One piece, two jobs, six per drone, 144 a year.

Two copies lie across the hub's upper deck, a 3 mm aluminium plate that the arms' lift puts in compression. They must keep it from buckling under the engine, whose cradle stands 31 mm above the deck. Length there is limited to 420 mm.

The other four keep the feet of two fuel tanks in place, one along each long side. A full tank weighs about 23 kg and may push sideways at 2 g.

The deck has 4.2 mm holes in a straight line, at ±47 and ±140 mm from the middle. The face toward the tank must stand 14.5 mm from that line. Behind two of the copies, a wall rises 28 mm from this face.

Expect engine warmth, damp and some fuel.

Both jobs want a flat foot and an upright edge, so one equal angle serves for all six: 25 x 25 x 2 mm in 6061-T6. It is stock section, sawn to 330 mm, drilled in a jig and anodised.

Upright, the 25 mm leg stays under the engine's 31 mm. Its section has about 5,800 mm⁴, where a 100 mm strip of the 3 mm deck has 225, so it holds the deck against folds that cross it.

Beside a tank, the same leg is the stop. A push of 23 x 9.81 x 2 = 450 N spreads along the whole length. The foot reaches 25 mm back and ends short of the wall.

Four 4.2 mm holes, 14.5 mm from the heel, match the deck's line and take blind rivets, which need no access from below.

The model, in FreeCAD:

```python
"""Deck stiffener. Its length runs along z, from the middle; y = 0 is the foot's underside, with y up, and x = 0 is the face toward the tank."""

import FreeCAD as App
import Part
from FreeCAD import Vector

RIVET_HOLE = 4.2
STIFFENER = (25, 2, 330)
STIFFENER_RIVETS = (-140, -47, 47, 140)
Y = Vector(0, 1, 0)

STIFFENER_LINE = STIFFENER[0] / 2 + 2

leg, t, length = STIFFENER
corners = [(0, 0), (leg, 0), (leg, t), (t, t), (t, leg), (0, leg)]
outline = Part.makePolygon([Vector(x, y, -length / 2) for x, y in corners + corners[:1]])
angle = Part.Face(outline).extrude(Vector(0, 0, length))

for x in STIFFENER_RIVETS:
    angle = angle.cut(Part.makeCylinder(RIVET_HOLE / 2, t, Vector(STIFFENER_LINE, 0, x), Y))

result = angle
Part.show(result)
```
